A servo motor turns a robot's base through a spur gear pair, and this is the small gear on the motor's shaft. The shaft is Ø22, 55 mm long from the motor's face, with a 6 mm key. The wheel that it drives has 59 teeth of module 2.5 and 20 degrees, thinned by 0.04 mm; its axis is 95 mm away and its 14 mm face lies 40 to 54 mm from the motor's face. Tooth play should stay under 0.1 mm. Peak torque is 11 N m, at about 3,100 rpm, in grease and with frequent reversals. Everything has to fit a Ø54 well that ends 58 mm from the motor's face. We need 300 a year.

The centre distance fixes the tooth count: 2 × 95 / 2.5 − 59 = 17, about the fewest that a 20° tooth takes without undercut.

The teeth are 16 mm long, 1 mm past the wheel at each side. Peak force is 11 N m over 21.25 mm, about 520 N, which bends a tooth with roughly 50 MPa. Reversals wear the flanks sooner than they break a tooth, so the gear is 42CrMo4 with induction-hardened teeth. They are thinned by 0.04 mm, which makes 0.08 mm of play with the wheel.

A Ø35 hub reaches back toward the motor. It is smaller than the 36.25 mm root circle, so the hob runs out freely. The key carries the torque, and an M5 set screw in the hub, opposite the key, holds the gear along the shaft. About 4 mm of steel remains between keyway and tooth root. The bore is ground.

The model, in FreeCAD:

```python
"""J1 pinion."""

import math
import FreeCAD as App
import Part
from FreeCAD import Vector

LEAD = 0.5  # lead-in chamfer of seats and spigots
J1_BACKLASH = 0.04


def polar(radius, angle, level):
    return Vector(radius * math.cos(math.radians(angle)), radius * math.sin(math.radians(angle)), level)


def flank(teeth, module, backlash):
    """(radius, half angle) up one flank of a 20 degree involute tooth, from the root."""
    pitch = module * teeth / 2
    base, root = pitch * math.cos(math.radians(20)), pitch - 1.25 * module
    roll = lambda r: math.sqrt(max((r / base) ** 2 - 1, 0)) - math.acos(min(base / r, 1))
    half = (math.pi * module / 2 - backlash) / (2 * pitch) + roll(pitch)
    return [(r, math.degrees(half - roll(r))) for r in (root + 2.25 * module * k / 5 for k in range(6))]


def spline(points):
    curve = Part.BSplineCurve()
    curve.interpolate(points)
    return curve.toShape()


def toothed(teeth, points, level):
    """A wheel's outline from one flank's points, with a tooth on +x."""
    edges = []
    for k in range(teeth):
        up = [polar(r, 360 * k / teeth - a, level) for r, a in points]
        down = [polar(r, 360 * k / teeth + a, level) for r, a in points]
        r, a = points[0]
        following = polar(r, 360 * ((k + 1) % teeth) / teeth - a, level)
        edges += [spline(up), Part.LineSegment(up[-1], down[-1]).toShape(),
                  spline(down[::-1]), Part.LineSegment(down[0], following).toShape()]
    return Part.Face(Part.Wire(edges))


SHAFT, REACH, KEY = 22, 55, 6  # of the J2 motor
J1_MODULE = 2.5
J1_PINION_TEETH = 17
PINION_TEETH_Z, PINION_TIP, PINION_HUB = (39, REACH), J1_MODULE * (J1_PINION_TEETH + 2), 35  # along the motor's shaft
PINION_BOTTOM = 17
PINION_KEYWAY = SHAFT / 2 + 2.8  # DIN 6885, key 6 x 6

z0, z1 = PINION_TEETH_Z

# toothed rim, its tips chamfered 1 mm at the top by a 45 degree cone
rim = toothed(J1_PINION_TEETH, flank(J1_PINION_TEETH, J1_MODULE, J1_BACKLASH), z0).extrude(Vector(0, 0, z1 - z0))
top_radius = PINION_TIP / 2 - 1
rim = rim.common(Part.makeCone(top_radius + z1 - z0 + 1, top_radius - 1, z1 - z0 + 2, Vector(0, 0, z0 - 1)))

# hub
hub_lead = Part.makeCone(PINION_HUB / 2 - LEAD, PINION_HUB / 2, LEAD, Vector(0, 0, PINION_BOTTOM))
hub = Part.makeCylinder(PINION_HUB / 2, z0 - PINION_BOTTOM - LEAD, Vector(0, 0, PINION_BOTTOM + LEAD))
part = hub.multiFuse([hub_lead, rim]).removeSplitter()

# bore with a lead-in at both ends
part = part.cut(Part.makeCylinder(SHAFT / 2, z1 - PINION_BOTTOM, Vector(0, 0, PINION_BOTTOM)))
part = part.cut(Part.makeCone(SHAFT / 2 + LEAD, SHAFT / 2, LEAD, Vector(0, 0, PINION_BOTTOM)))
part = part.cut(Part.makeCone(SHAFT / 2, SHAFT / 2 + LEAD, LEAD, Vector(0, 0, z1 - LEAD)))

# keyway
part = part.cut(Part.makeBox(PINION_KEYWAY, KEY, REACH, Vector(0, -KEY / 2, 0)))

# M5 set screw, from the rear into the bore
part = part.cut(Part.makeCylinder(5 / 2, 9 + 1, Vector(-PINION_HUB / 2 - 1, 0, 27), Vector(1, 0, 0)))

result = part
Part.show(result)
```
